Twelve magnets spin inside the stator of a small vehicle alternator. The part wanted here carries them on the shaft and closes their flux path on the inside.

- Shaft: an 18.03 mm ground seat. A shoulder and a spacer, both 24 mm across, clamp the part over a length of 28 mm with about 20 kN.
- Magnets: arcs of 26°, 1.5 mm thick and 27.6 mm long, with an inner radius of 37.45 mm including 0.05 mm for glue. They must sit evenly, every 30°.
- Flux: 0.24 mWb a pole.
- A sleeve of 78 mm bore goes over the magnets. A thin plate is glued to each end face to close the ends.
- Torque is up to 5 N m. Speed is 4,500 rpm, checked at 5,400.
- It should be light, as the whole machine may weigh 5.5 kg.
- Yearly need: 20,000.

Apart from small chamfers at the bore, the outline is the same along the whole 28 mm. It can therefore be pressed and sintered in steel with little machining, which suits 20,000 a year.

The flux only needs a rim. Half a pole's flux in 4.4 x 28 mm gives 0.12 mWb / 123 mm² = 1.0 T, which steel carries easily. Inside the rim, six spokes 3.5 mm wide lead the torque to the hub, with 3 mm radii at their ends. The openings between them remove about 66 cm³, or nearly half a kilogram.

The hub is 28 mm across, so the 24 mm clamping faces land fully on it. Outside the 0.5 mm chamfer they press on 169 mm², and 20 kN gives 118 MPa. The 18 mm bore is a press fit on the seat.

Twelve ribs, 2.3 mm wide, stand in the 2.6 mm gaps between the magnets and space them. They are 0.8 mm high and end 0.8 mm below the sleeve.

The model, in FreeCAD:

```python
"""Rotor core."""

import FreeCAD as App
import Part
from FreeCAD import Vector

STACK = 28
POLES = 12
CORE_D, CORE_BORE, CORE_HUB_D, CORE_YOKE_D, CORE_SPOKES, CORE_SPOKE_W = 74.8, 18, 28, 66, 6, 3.5
POLE_RIB_W, POLE_RIB_H = 2.3, 0.8  # ribs space the magnets
LEAD_IN = 0.5

ORIGIN, Z = Vector(0, 0, 0), Vector(0, 0, 1)


def round_corners(solid, radius):
    upright = [e for e in solid.Edges if e.BoundBox.ZLength > STACK / 2]
    return solid.makeFillet(radius, upright)


def core_windows():
    ring = Part.makeCylinder(CORE_YOKE_D / 2, STACK).cut(Part.makeCylinder(CORE_HUB_D / 2, STACK))
    spoke = Part.makeBox(CORE_D / 2, CORE_SPOKE_W, STACK, Vector(0, -CORE_SPOKE_W / 2, 0))
    spokes = [spoke.rotated(ORIGIN, Z, i * 360 / CORE_SPOKES) for i in range(CORE_SPOKES)]
    return [round_corners(window, 3) for window in ring.cut(spokes).Solids]


def core_outline():
    disc = Part.makeCylinder(CORE_D / 2, STACK)
    rib = Part.makeBox(2 * POLE_RIB_H, POLE_RIB_W, STACK,
                       Vector(CORE_D / 2 - POLE_RIB_H, -POLE_RIB_W / 2, 0))
    rib = round_corners(rib, 0.3)
    ribs = [rib.rotated(ORIGIN, Z, i * 360 / POLES) for i in range(POLES)]
    return disc.multiFuse(ribs).removeSplitter().rotated(ORIGIN, Z, 180 / POLES)


core = core_outline().cut(core_windows())
core = core.cut(Part.makeCylinder(CORE_BORE / 2, STACK))
bore_rims = [e for e in core.Edges
             if isinstance(e.Curve, Part.Circle) and abs(e.Curve.Radius - CORE_BORE / 2) < 1e-6]
core = core.makeChamfer(LEAD_IN, bore_rims)

result = core
Part.show(result)
```
